- Plain bearing for the slow pinion shafts of a welding positioner.
- Datum: the face of the housing round the seat. The seat is 60 mm in diameter and at least 42 mm deep.
- Shaft: 49.86 mm, ground, up to 10 rpm, with long stops under load.
- A 62 mm shaft collar stands at least 4.15 mm in front of the datum and must be located endways by this part.
- Radial load: up to 23 kN.
- In one housing grease arrives through a drilled way that opens into the seat 14.5 mm behind the datum, at any angle to the bush.
- 180 a year.

Slow turning and heavy standing load suit bronze better than rolling bearings, which would also need more room. With 39 mm of plain length, 23,000 / (50 × 39) gives about 12 MPa, moderate for phosphor bronze at this speed.

The bush is 40 mm long behind a 4 mm flange of 72 mm, on which the collar runs. Its outside is 60.07 mm for a press fit. The 50 mm bore closes by nearly that interference and still leaves running play on the shaft.

Grease may arrive at any angle, so a 5 mm wide groove runs right round the outside, centred 14.5 mm behind the flange. A 4 mm cross hole leads to a matching groove in the bore. Each groove is 1 mm deep, and 3 mm of wall remains between them. Seat and bore are turned in one chucking from cored bar, so they are concentric.

The part in FreeCAD (millimetres):

```python
"""Pinion bush."""

import FreeCAD as App
import Part
from FreeCAD import Vector

PRESS_FIT = 0.07  # the bush is so much over its seat; its bore closes by nearly as much, which the shaft's size allows for
BUSH_FLANGE = 4
JOURNAL_D = 50
BUSH_SEAT = 60
# start, outside and inside; the steps are (diameter, end)
PINION_BUSH = -40, [(BUSH_SEAT + PRESS_FIT, 0), (72, BUSH_FLANGE)], [(JOURNAL_D, BUSH_FLANGE)]
BUSH_FEED_AT, BUSH_FEED_D = -14.5, 4  # a cross hole joins a grease groove outside to one inside
# diameter, z and width
BUSH_GROOVES = (BUSH_SEAT - 2, BUSH_FEED_AT - 2.5, 5), (JOURNAL_D + 2, BUSH_FEED_AT - 2.5, 5)


def half_section(start, outside, inside, edge=0.8):
    """The corners of a turned piece's half section, in the XZ plane, with every outside corner chamfered."""
    def steps(rows):
        starts = [start] + [z for _, z in rows[:-1]]
        return [Vector(d / 2, 0, z) for (d, end), begin in zip(rows, starts) for z in (begin, end)]

    sharp = steps(outside) + steps(inside)[::-1]
    points = []
    for before, corner, after in zip(sharp[-1:] + sharp, sharp, sharp[1:] + sharp[:1]):
        come, go = corner - before, after - corner
        if come.cross(go).y < 0:
            size = min(edge, come.Length / 3, go.Length / 3)
            points += [corner - come.normalize() * size, corner + go.normalize() * size]
        else:
            points.append(corner)
    return points


def cut_groove(body, groove, diameter):
    d, z, width = groove
    base = Vector(0, 0, z)
    ring = Part.makeCylinder(max(d, diameter) / 2, width, base).cut(
        Part.makeCylinder(min(d, diameter) / 2, width, base))
    return body.cut(ring)


points = half_section(*PINION_BUSH)
section = Part.Face(Part.makePolygon(points + points[:1]))
bush = section.revolve(Vector(0, 0, 0), Vector(0, 0, 1), 360)
bush = cut_groove(bush, BUSH_GROOVES[0], BUSH_SEAT + 1)
bush = cut_groove(bush, BUSH_GROOVES[1], JOURNAL_D - 1)
bush = bush.cut(Part.makeCylinder(BUSH_FEED_D / 2, BUSH_SEAT / 2, Vector(0, 0, BUSH_FEED_AT), Vector(1, 0, 0)))

result = bush
Part.show(result)
```
